Four of these carry the scanning stage of a benchtop fluorescence imager above its floor, which makes 1,000 a year.
- Datum is the floor's top face. The underside of the stage's 10 mm base plate lies 220.5 mm above it.
- From below, a rubber foot's M8 stud passes a 9 mm hole in the 1.5 mm steel floor and stands 18.5 mm above it.
- From above, on the same axis, an M8 countersunk screw reaches 15 mm below the plate.
- Load on one leg: a quarter of 55 kg, 135 N, plus 50 N from a hand pressing on the bed. The scan head's turns push the stage sideways with 4 N.
- Two people carry the imager, so every kilogram counts.
- It stands in a dry, closed bay at up to 37 °C, out of sight.

A leg sets one height and takes one M8 thread at each end. It is turned from 25 mm aluminium bar and faced to 220.5 mm.

Both ends are tapped 20 mm deep, enough for the stud's 18.5 mm and the screw's 15 mm; the bar between stays solid. Inside its 1 mm chamfer and outside the floor's 9 mm hole, the end face bears on 352 mm². The worst load gives 185/352 = 0.5 MPa, so the thin floor is not dented.

Sideways, each leg takes 1 N. Even if its lower end could turn freely, it would bend by 1 × 220.5³/(3 × 69,000 × 19,175) = 0.003 mm.

Strength would allow far less metal than this, so the light material costs nothing: a leg weighs 0.29 kg against 0.83 kg in steel, which saves 2.2 kg over the four. In a dry bay, out of sight, it needs no coating.

CAD program (CadQuery, mm):

```python
"""Leg."""

import cadquery as cq

PITCH = 1.25  # metric coarse thread, M8

BOTTOM = 15
TRAY_T = 1.5
FLOOR = BOTTOM + TRAY_T
POST_D, POST_CHAMFER, POST_THREAD = 25, 1, 20
THREAD_D = 8
PLATE_T = 10
BASE_Z = 247
LEG_L = BASE_Z - PLATE_T - FLOOR
length = LEG_L

pillar = (
    cq.Workplane("XY")
    .circle(POST_D / 2)
    .extrude(length)
    .edges("%CIRCLE")
    .chamfer(POST_CHAMFER)
)

# blind taps: the thread, and its tap drill two pitches deeper
for end in (">Z", "<Z"):
    pillar = (
        pillar.faces(end)
        .workplane(origin=(0, 0, 0))
        .cboreHole(THREAD_D - PITCH, THREAD_D, POST_THREAD, POST_THREAD + 2 * PITCH)
    )

result = pillar
```
